Two steel side plates of a gripper head need a tie between the cylinder end and the jaw pivots, on the centreline.

- Plates: inner faces 18 mm apart, to be held at that distance and pulled together.
- One M5 x 10 countersunk screw comes through each plate on the same axis and reaches 7.5 mm past the inner face. The foot of its head may stand slightly proud of that face and must not stop the plate seating.
- Room: a moving screw head comes within 6.4 mm of the axis, and nothing else comes closer.
- Light clamping load only; damp air.
- Quantity: 3,000 a year.

A plain round bar with a thread is enough here. It is cut from 9 mm bright bar in 11SMnPb30, which drills and taps easily, and faced to 18 mm to match the plates' gap. Nickel plating protects it from damp.

The 9 mm diameter leaves 2 mm of wall round the M5 thread and stays 1.9 mm clear of the moving screw head.

One M5 thread runs right through, so both screws share a single drilling and tapping. Each enters 7.5 mm, leaving 3 mm between their tips. Mouth chamfers of 0.5 mm take the foot of each countersunk head, so that the screw clamps the plate flat on the end face. The outer edges are broken by 0.3 mm.

The part in FreeCAD (millimetres):

```python
"""Spacer."""

import FreeCAD as App
import Part
from FreeCAD import Vector

MOUTH = 0.3  # default chamfer of through_hole; the thread here takes SCREW_MOUTH instead
EDGE = 0.3  # broken edge
COVER_T = 18
SCREW_M = 5
SCREW_MOUTH = 0.5  # chamfer at both mouths of the thread: clears the foot of the screw's head, so that it clamps the plate
SPACER_D = 9


def through_hole(d, length, mouth=MOUTH):
    """The room of a reamed or tapped hole with both mouths chamfered, centred on the origin."""
    r, end = d / 2, length / 2
    hole = Part.makeCylinder(r, length, Vector(0, 0, -end))
    bottom = Part.makeCone(r + mouth, r, mouth, Vector(0, 0, -end))
    top = Part.makeCone(r, r + mouth, mouth, Vector(0, 0, end - mouth))
    return hole.multiFuse([bottom, top]).removeSplitter()


thread = through_hole(SCREW_M, COVER_T, SCREW_MOUTH)
spacer = Part.makeCylinder(SPACER_D / 2, COVER_T, Vector(0, 0, -COVER_T / 2))
spacer = spacer.makeChamfer(EDGE, [e for e in spacer.Edges if isinstance(e.Curve, Part.Circle)])
spacer = spacer.cut(thread)

result = spacer
Part.show(result)
```
